Ten of these are needed a year. Each joins a small servo to the upper eyelid of a robot's face, and pushes and pulls it through every blink.
- At each end it turns in a 1.05 mm hole through a 1.6 mm plastic web, flared on both faces. One web is the servo's horn, the other the lid's lever.
- The holes are 62 mm apart along the rod. The lever's web lies 6 mm further inboard than the horn's.
- The eyeball sits close beyond the lever, so nothing may reach past that hole toward it.
- The rod must not be able to lift out at either end, and there is no room for clips or nuts.
- Force: 10 N either way for long, and up to 27 N with the servo stalled, until its fuse trips.

One piece of bent wire replaces a rod, two pins and their clips. Spring steel, 1 mm thick, leaves 0.05 mm of play in the holes.

Each end is a Z: the wire steps through its web and turns again behind it, so it cannot lift out. The rod is threaded through the horn before the horn goes on its servo. The bends have a 2 mm radius on the centre line, which the flared holes let through.

The two steps, 3 mm to each side of a web's middle, also make up the 6 mm between the webs. The tail at the lid's end hooks back toward the servo, away from the eyeball.

As a strut 62 mm long the wire buckles at about π² x 200,000 x 0.049 / 62² = 25 N, above the 10 N of lasting load. A stalled servo may bow it until its fuse trips. At the steps 27 N x 3 mm gives about 825 MPa, which spring steel takes.

CAD program (FreeCAD, mm):

```python
"""Lid rod."""

import math
import FreeCAD as App
import Part
from FreeCAD import Vector

WIRE_D = 1
WIRE_R = 2
WIRE_STEP = 3
WIRE_TAIL = 3
RODS = {"pan": 28, "eye tilt": 41, "lid": 62}  # between centres


def bends(line, radii, t):
    """Each bend of a centre line: where it starts, its middle, where it ends."""
    out = []
    for a, b, c, radius in zip(line, line[1:], line[2:], radii):
        radius = radius + t / 2
        into, away = (b - a).normalize(), (c - b).normalize()
        reach = radius * math.tan(into.getAngle(away) / 2)
        middle = b + (away - into).normalize() * (math.hypot(reach, radius) - radius)
        out.append((b - into * reach, middle, b + away * reach))
    return out


def bent_line(line, radii, t):
    edges = []
    here = line[0]
    for start, middle, end in bends(line, radii, t):
        if (start - here).Length > 1e-6:
            edges.append(Part.LineSegment(here, start).toShape())
        edges.append(Part.Arc(start, middle, end).toShape())
        here = end
    edges.append(Part.LineSegment(here, line[-1]).toShape())
    return Part.Wire(edges)


def rod_line(name):
    """A pushrod's corners (x, z): a Z through the horn, and a second one through the lever, so that neither end can lift out. A lid's rod hooks back, away from the eyeball."""
    length, (end, tail) = RODS[name], (-3 * WIRE_STEP, -WIRE_TAIL) if name == "lid" else (WIRE_STEP, WIRE_TAIL)
    return [(-WIRE_TAIL, WIRE_STEP), (0, WIRE_STEP), (0, -WIRE_STEP), (length, -WIRE_STEP), (length, end), (length + tail, end)]


name = "lid"

path = bent_line([Vector(x, 0, z) for x, z in rod_line(name)], [WIRE_R] * 4, 0)
circle = Part.Circle(Vector(-WIRE_TAIL, 0, WIRE_STEP), Vector(1, 0, 0), WIRE_D / 2)
profile = Part.Wire([circle.toShape()])
rod = path.makePipeShell([profile], True, False)

result = rod
Part.show(result)
```
